A floor-standing gas cabinet is held down by one M12 anchor in each bottom corner, and this part carries the anchor's pull into the folded body of 3 mm mild steel. Measured from the inner faces of the two walls that meet at the corner, the anchor stands 32 mm from each; the walls end level with the building floor, the cabinet's own floor sheet lies 22 mm above it with a 32 mm access hole over the anchor, and at the front corners a scale pit begins 94 mm behind the front wall's inner face. An earthquake pulls a rear anchor with an estimated 9.5 kN, the site is indoors, and one design has to serve all four corners, 800 pieces a year.

An anchor pulling 9.5 kN would bend a 3 mm sheet far past its yield, so each corner gets a thick plate welded to both walls. Mild steel welds straight to the body and is coated with it. The blank is flat and laser cut.

The plate is 90 mm square, which gives long welds and still stops 4 mm short of the scale pit. If the two welded edges share the pull, each carries 4,750 N. The 3 mm walls can't clamp them as well: at 32 mm that would take 152 N m, and a wall yields at about 29 N m over the 82 mm between the corner radii. So the plate bends across the corner, about the diagonal through its hole. Each wall's 4,750 N then acts 45 mm from that diagonal, which makes 215 N m. The diagonal is 124 mm long between the rounded corners, and 110 mm without the hole. At 8 mm thick it sees 215,000 / 1,173 = 183 MPa, against 235 at yield. At 6 mm it would be 326 MPa.

The 14 mm hole is the usual clearance for an M12 anchor. It lies 32 mm from both welded edges, on the plate's diagonal, so the same piece fits every corner when turned. With 8 mm used, 14 mm remains under the floor sheet for washer and nut, which are reached through the access hole.

CAD program (FreeCAD, mm):

```python
"""Anchor plate. About its hole; the edges toward -x and -y are welded into a corner of the body."""

import FreeCAD as App
import Part
from FreeCAD import Vector

CLEAR = {3: 3.4, 4: 4.5, 5: 5.5, 6: 6.6, 8: 9, 12: 14}
ANCHOR_PLATE = 90
ANCHOR_T = 8
ANCHOR_INSET = 32

plate = Part.makeBox(ANCHOR_PLATE, ANCHOR_PLATE, ANCHOR_T, Vector(-ANCHOR_INSET, -ANCHOR_INSET, 0))
corners = [e for e in plate.Edges if e.BoundBox.ZLength > ANCHOR_T / 2]
plate = plate.makeFillet(4, corners)
plate = plate.cut(Part.makeCylinder(CLEAR[12] / 2, ANCHOR_T))

result = plate
Part.show(result)
```
